- Keeps a snap hook at the outer end of a hang bar, clear of a moving brake arm.
- The bar is 5 mm across and stands 21.5 mm out from its bracket's flat face.
- The hook's eye is 2 mm thick and 8 mm across outside. It needs 0.3 mm of end play under the washer on the bar's end.
- The brake arm's tip swings to within 10 mm of the bar's axis; leave at least 5 mm between them.
- Endwise load is slight; the bar carries the hook's pull.
- In plain sight, outdoors.
- Two per cart, 300 a year.

Length follows from the bar: 21.5 - 2 - 0.3 = 19.2 mm. Without the spacer the hook could slide inward into the arm's path.

It is turned from aluminium 6061-T6, drilled 5.1 mm to slip over the bar, and parted off in one run. The ends are 7 mm across, which leaves a ring almost 1 mm wide to bear on the bracket and the hook's eye.

The outside swells to 7.6 mm at the middle. At that radius of 3.8 mm the arm's tip still passes with 6 mm to spare. Since the part is in view, it is anodised red.

The model, in FreeCAD:

```python
"""Hook spacer."""

import FreeCAD as App
import Part
from FreeCAD import Vector

FRAME_W = 54
BAR_L = 97
BAR_HOLE = 5.1
SPACER_D, SPACER_END, HOOK_PLAY = 7.6, 7, 0.3
HOOK_T = 2
SPACER_L = (BAR_L - FRAME_W) / 2 - HOOK_T - HOOK_PLAY

bottom = Vector(SPACER_END / 2, 0, 0)
top = Vector(SPACER_END / 2, 0, SPACER_L)
barrel = Part.Arc(bottom, Vector(SPACER_D / 2, 0, SPACER_L / 2), top).toShape()
bore = Part.makePolygon([
    top,
    Vector(BAR_HOLE / 2, 0, SPACER_L),
    Vector(BAR_HOLE / 2, 0, 0),
    bottom,
])
profile = Part.Face(Part.Wire([barrel] + bore.Edges))
spacer = profile.revolve(Vector(0, 0, 0), Vector(0, 0, 1), 360)

result = spacer
Part.show(result)
```
